Each half of a small aircraft's wing needs a filling that holds its skins to shape. Measure x aft from the leading edge and z up from the flat underside.

The section has 112 mm of chord and is 12.7 high at x 33. The skins are 0.3 thick with 0.03 of glue; they begin about 4 behind the leading edge, where a formed film covers the nose. Two spars run the full length: 6 mm at x 25, z 7.6, and 4 mm at x 81, z 3.5. A film hinge, 0.1 thick, is bonded on top from x 83 aft; its aileron turns about x 88.5. Both end 74 short of the tip cap. The filling reaches from the centre piece to the tip cap, 356 mm. The spars take the bending; air load on the skins is 0.7 kPa at worst. We build 120 halves a year, and every gram counts.

With the bending in the spars, only 0.7 kPa is left to carry, so rigid foam does the job at the least weight. The section is constant over the 356 mm, which suits a hot wire: no mould, and one pattern serves port and starboard. The spar bores are closed, so the wire enters each through a slit from the nearer face, which is glued shut when the tube goes in.

The outline lies 0.33 inside the wing's surface, for skin and glue. Over the first 4 mm it comes out to the full contour, because no skin lies there and the film needs backing.

Spar bores are 6.1 and 4.1, so the tubes slide in with 0.1 for glue. The main bore sits near the thickest part of the section.

The rear face stands at x 88, half a millimetre ahead of the hinge line. A shallow rebate of 0.13 on top, from x 82.7, takes the hinge film and its glue, so that the skin lies flat over it. The rebate runs the full length, but the film doesn't: over the outer 74 mm the skin would have a gap of 0.16 under it instead of 0.03. A strip of the same film, 5 wide and 74 long, is glued in there before the skin goes on; with its glue it fills the 0.13. A shorter rebate would need no strip, but it would end the constant section, and port and starboard would no longer be the same piece. The model below shows the foam alone, without the strip, and without the wire's slits into the spar bores, which are glued shut.

The part in CadQuery (millimetres):

```python
"""Wing core. The wing's leading edge lies at x 361 and its flat underside at z 33.5; the length runs along y, centred on 0."""

import math
import cadquery as cq

HALF_SPAN, LE_X, TE_X, WING_Z = 410, 361, 473, 33.5
UPPER = ((2.2, 48), (8, 22), (32, 7), (112, 18), (105, 7.6))  # the aerofoil from its nose aft: radius and angle of each arc
LOWER = ((2.2, 60), (10, 20), (55, 10))
FLAT = 0.4
SKIN = 0.3
BOND = 0.03
TIP_W = 8
NOSE_ARCS = 2
CORE_IN = SKIN + BOND
HINGE_X = 449.5
HINGE_GAP = 1
STRIP_T, STRIP_X = 0.1, (444, 453)  # the hinge film; over the outer 74 a strip of the same film fills the rebate
SPARS = ((386, 41.1, 6, 4), (442, 37, 4, 3))  # x, z, outside, bore
INSERT_Y = 46
FOAM_PLAY = 0.1
LAND = 22


def polar(r, angle):
    return r * math.cos(math.radians(angle)), r * math.sin(math.radians(angle))


def flats(arcs):
    """The straight stretch ahead of each arc."""
    return [LAND if arc == UPPER[-1] else FLAT for arc in arcs]


def contour(arcs, side, inset=0.0):
    """One face of the aerofoil, inset from the outside: its first point, then (end,) for a line and (middle, end) for an arc."""
    along = lambda a: cq.Vector(*polar(1, a))
    inward = lambda a: cq.Vector(*polar(1, a - 90 * side))
    nose_z = WING_Z
    heading = 90
    for r, turn in LOWER:
        nose_z += FLAT * along(heading).y + r * (along(heading - turn).x - along(heading).x)
        heading -= turn
    point, heading = cq.Vector(LE_X, nose_z), 90 * side
    path = [(point + inward(heading) * inset,)]
    for (r, turn), flat in zip(arcs, flats(arcs)):
        point += along(heading) * flat
        centre = point + inward(heading) * r
        path += [(point + inward(heading) * inset,), tuple(centre - inward(heading - side * turn * part) * (r - inset) for part in (0.5, 1))]
        heading -= side * turn
        point = centre - inward(heading) * r
    return path + [(point + along(heading) * ((TE_X - point.x) / along(heading).x) + inward(heading) * inset,)]


BACK_SLOPE = sum(turn for _, turn in UPPER) - 90


def back_z(x, depth=0.0):
    """Height of the wing's straight rear upper face, or of a layer that deep under it."""
    return contour(UPPER, 1)[-1][0].y + (TE_X - x) * math.tan(math.radians(BACK_SLOPE)) - depth / math.cos(math.radians(BACK_SLOPE))


def trace(profile, path):
    for step in path:
        profile = profile.lineTo(step[0].x, step[0].y) if len(step) == 1 else profile.threePointArc(*step)
    return profile


def backwards(path):
    """The steps from a path's last point back to its first."""
    return [(*step[:-1], before[-1]) for before, step in zip(path, path[1:])][::-1]


SKIN_HALF = HALF_SPAN - TIP_W
CORE_L = SKIN_HALF - INSERT_Y
CORE_END = HINGE_X - HINGE_GAP / 2


def core_face(arcs, side):
    """One face of the core from the end of the nose flat to the last arc: full size over the nose arcs, under the skin behind them."""
    outside, inside = contour(arcs, side), contour(arcs, side, CORE_IN)
    nose_end = 2 * NOSE_ARCS
    return outside[1:nose_end + 1] + [(inside[nose_end][-1],)] + inside[nose_end + 1:-1]


def core_section(play=FOAM_PLAY):
    upper, lower = core_face(UPPER, 1), core_face(LOWER, -1)
    # the rebate leaves room for the hinge strip
    rebate_x, rebate_in = STRIP_X[0] - 0.3, CORE_IN + STRIP_T + BOND
    start = upper[0][-1]
    section = trace(cq.Workplane("XZ").moveTo(start.x, start.y), upper[1:])
    section = (
        section.lineTo(rebate_x, back_z(rebate_x, CORE_IN))
        .lineTo(rebate_x, back_z(rebate_x, rebate_in))
        .lineTo(CORE_END, back_z(CORE_END, rebate_in))
        .lineTo(CORE_END, WING_Z + CORE_IN)
        .lineTo(lower[-1][-1].x, lower[-1][-1].y)
    )
    section = trace(section, backwards(lower)).close()
    for x, z, d, _ in SPARS:
        section = section.moveTo(x, z).circle((d + play) / 2)
    return section


length = CORE_L

result = core_section().extrude(length / 2, both=True)
```
